- Brings a robot joint's output angle back to an encoder at its rear, and keeps the cable harness off the fast motor shaft round it.
- Datum: front face of the output flange; distances run to the rear.
- Output flange: bore 30.04 from 1.5 to 9.5, with a counterbore of 33 mm in front of it.
- Lip seal for 30 mm, from 61 to 65. It turns round this part at up to 3,000 rpm, in grease.
- Motor shaft, bore 32, from 65 to 173.
- Ball bearing 30 × 37 × 4, from 174.5 to 178.5.
- Encoder ring, bore 30.03, from 179 to 182.5. A circuit board's pad begins at 183.
- Inside: a harness 9.2 mm thick, which needs room for loose coils.
- It goes in from the front. Torque is only friction.
- 600 a year.

The seal's lip decides the material. It slides on the tube at π × 0.03 × 50 = 4.7 m/s, so the tube is 42CrMo4, hardened and then ground. The track is plunge-ground to Ra 0.4 without lead, because a spiral finish would pump grease past the lip.

The outside is 30 mm over nearly the whole length. The tube can then be pushed in from the front through flange, seal and shaft, the bearing slides on from the rear, and 1 mm stays free inside the motor shaft. Only the front end has a collar, 32.4 mm across and 1.5 mm long. It stops the tube in the flange, where it is bonded.

With so little torque a 1.5 mm wall is enough, and the 27 mm bore leaves the harness room to coil. The tube is 182.5 mm long and ends flush with the encoder ring, 0.5 mm short of the pad. It is turned from drawn tube, which saves boring it.

The model, in FreeCAD:

```python
"""Centre tube 40. The brief's datum, the front face of the output flange, lies at z = 35; its distances run toward -z."""

import FreeCAD as App
import Part
from FreeCAD import Vector

WAVE_SPRING = 1
ENCODER_RING = 3.5
ENCODER_GAP = 0.5
ENCODER_WALL = 5
ENCODER_ROOM = ENCODER_RING + 2 * ENCODER_GAP
PILOT_HEIGHT = 3

# z runs from the driver board to the output; z = 0 is the face that seats on the link.
cup = (103, 53, 16)  # flexspline: outside, length of the gear, width of the wave generator
boss = (61, 52, 8, 6, 6, 14)  # its boss: outside, screw circle, thickness, thread, z of its face, screws
roller = (100, 140, 16, 4)  # crossed roller bearing: bore, outside, width, z of its rear face
output = (110, 88, 6, 12, 60, 9, 35)  # output flange: outside, screw circle, thread, thickness, pilot; the link's floor, length of the bolts
motor = (115, 47, 5.5, 78, 122)  # stator outside, length, end turns, rotor outside, outside of the housing
ball = (40, 50, 6)  # rotor bearings: bore, outside, width
shaft_seal = (50, 4)  # outside, width
shield = (10, 4)  # thickness, thread of its radial screws
brake = (94, 17, 84, 4, 30)  # outside, length, screw circle, thread, length of the screws
tube = (30, 27, 37)  # centre tube: outside, bore, outside of its bearing

# Rear face of the ring gear; the motor housing begins here.
ring_z = boss[4] - cup[1]
# Inner face of the motor housing's front wall, which holds seal, wave spring and floating bearing.
wall_z = ring_z - shaft_seal[1] - 1 - WAVE_SPRING - ball[2]
shield_z = wall_z - motor[1] - 1
brake_z = shield_z - shield[0]
encoder_z = brake_z - brake[1]
rear_z = encoder_z - 2 * ENCODER_ROOM - ENCODER_WALL
# Front face of the crossed roller bearing.
front_z = roller[3] + roller[2]
output_z = front_z + output[3]
tube_front = output_z + PILOT_HEIGHT


def make_centre_tube():
    """It turns with the output, guards the harness from the motor's shaft, and carries the output encoder's ring.
    It is hardened, and the tube seal's track plunge-ground to Ra 0.4."""
    r, bore, top, rear = tube[0] / 2, tube[1] / 2, tube_front, rear_z + ENCODER_GAP
    chamfer = 0.3
    outline = [
        (bore, rear + chamfer),
        (bore + chamfer, rear),
        (r - chamfer, rear),
        (r, rear + chamfer),
        (r, top - 1.5),
        (r + 1.2, top - 1.5),
        (r + 1.2, top),
        (bore, top),
    ]
    points = [Vector(x, 0, z) for x, z in outline]
    profile = Part.Face(Part.makePolygon(points + points[:1]))
    return profile.revolve(Vector(0, 0, 0), Vector(0, 0, 1), 360)


result = make_centre_tube()
Part.show(result)
```
